Four times in each act, one slider in a toy robot pumps smoke and works a monster's jaw. Datum: the cam's axis; distances behind (+) and above it.

- Cam: lobes lift the follower 4 mm from radius 13.5.
- Sideways room for the follower and guide: 2.8 mm, leftward from the robot's middle. The bellows is centred on that middle.
- Gearbox: inner roof at 33.9 above; a guide slot 4.3 mm long at 19.3 to 23.6 behind, up to height 45.8. Two ribs, 3.3 mm apart, guide the follower in front and behind, at heights 18.4 to 24.9.
- Bellows: 21 mm base, centre 22.6 in front, resting at height 27.3. Squeezing it and its spring takes up to 4.6 N.
- Jaw: a 3 mm cross bar, 27.1 behind and 93 above when shut. It must be held down there and released as the rod rises. The bar drifts 0.8 mm back. The head is slid on from behind.

Quantity: 100,000 a year. Lightly greased.

The bellows loads the rod 22.6 mm from the cam, so bending decides the beam. Just ahead of the nose, 4.6 N × 21 mm acts on a section 2.4 × 4 mm: about 15 MPa. Acetal stands that and slides on cam and guide. A flat profile, parted in its middle, moulds simply.

The thickness of 2.4 mm leaves 0.2 mm on each side. The nose is a 3 mm round. The beam's top lies at 29.3 mm, so after a 4 mm lift it is still 0.6 mm under the roof.

In front, a platform 16 × 16 mm carries the bellows. Behind, a column 4 mm deep runs through the guide and up to the jaw. Its hook lies over the bar and points backward, so the head can slide under it. It reaches 5.5 mm past the bar's middle, far more than the 0.8 mm drift.

CAD program (OpenSCAD, mm):

```openscad
// Jaw rod. Rides on the jaw track, squeezes the bellows with its platform, and holds the jaw shut with its hook; the jaw drops open by its weight.
// Drawn in its place in the robot: x to the robot's left from its middle, y to its back, z up from the floor. The cam's axis lies at y = -14.43, z = 155.67.

$fn = 96;

eps = 0.01;
HIP_Y = -3;
HIP_Z = 109;
JAW_PIVOT = [2, 253];
JAW_TILT = 22;
JAW_LEVER = 11.5;
JAW_HOOK = 5.5;
MODULE = 0.5;
WALK_PINION = 24;
IDLER = 52;

function polar(centre, radius, angle) = centre + radius * [cos(angle), sin(angle)];
function centres(a, b) = MODULE * (a + b) / 2;

HIP = [HIP_Y, HIP_Z];
SHIFT_AT = polar(HIP, centres(IDLER, WALK_PINION), 127);
CAM_RISE = 31.5;
CAM_AT = polar(SHIFT_AT, CAM_RISE, 90);
JAW_BASE = 13.5;
SLIDE_T = 3;
ROD_X = [0.2, 2.6];
ROD_Y = [5, 9];
BEAM = [181, 185];
PLATFORM = 183;
PLATFORM_X = [-8, 8];
PLATFORM_T = 1.8;
PLATFORM_DRAFT = 0.5;
JAW_BEAD = polar(JAW_PIVOT, JAW_LEVER, -JAW_TILT);
BELLOWS_Y = -37;
POT_R = 18.5;

nose_y = CAM_AT[0];
nose_z = CAM_AT[1] + JAW_BASE + SLIDE_T / 2 - 0.04;
front = ROD_Y[0];
rear = ROD_Y[1];
low = BEAM[0];
top = BEAM[1];
bead_y = JAW_BEAD[0];
bead_z = JAW_BEAD[1];

side = [
    [BELLOWS_Y + POT_R - 1, top],
    [BELLOWS_Y + POT_R - 5, PLATFORM],
    [BELLOWS_Y - 7.5, PLATFORM],
    [BELLOWS_Y - 7.5, low - 0.5],
    [BELLOWS_Y + POT_R - 4, low - 1.5],
    [BELLOWS_Y + POT_R - 1, low],
    [nose_y - SLIDE_T / 2, low],
    [nose_y - SLIDE_T / 2, nose_z],
    [nose_y + SLIDE_T / 2, nose_z],
    [nose_y + SLIDE_T / 2, low],
    [rear, low],
    [rear, bead_z + 1.5],
    [bead_y + JAW_HOOK, bead_z + 1.5],
    [bead_y + JAW_HOOK, bead_z + 3.7],
    [front, bead_z + 3.7],
    [front, top]
];

// A strip along x from v0 to v1, narrowing from the rod to both ends of the platform.
module tapered_strip(v0, v1) {
    left = (ROD_X[0] - PLATFORM_X[0]) * tan(PLATFORM_DRAFT);
    right = (PLATFORM_X[1] - ROD_X[1]) * tan(PLATFORM_DRAFT);
    polygon([
        [PLATFORM_X[0], v0 + left],
        [ROD_X[0], v0],
        [ROD_X[1], v0],
        [PLATFORM_X[1], v0 + right],
        [PLATFORM_X[1], v1 - right],
        [ROD_X[1], v1],
        [ROD_X[0], v1],
        [PLATFORM_X[0], v1 - left]
    ]);
}

module rod() {
    translate([ROD_X[0], 0, 0])
        rotate([90, 0, 90])
            linear_extrude(ROD_X[1] - ROD_X[0])
                union() {
                    polygon(side);
                    translate([nose_y, nose_z]) circle(d = SLIDE_T);
                }
}

module platform() {
    y0 = BELLOWS_Y - 7;
    y1 = BELLOWS_Y + 9;
    intersection() {
        translate([0, 0, PLATFORM - PLATFORM_T - eps])
            linear_extrude(PLATFORM_T + 2 * eps)
                tapered_strip(y0, y1);
        translate([0, y1 + eps, 0])
            rotate([90, 0, 0])
                linear_extrude(y1 - y0 + 2 * eps)
                    tapered_strip(PLATFORM - PLATFORM_T, PLATFORM);
    }
}

union() {
    rod();
    platform();
}
```
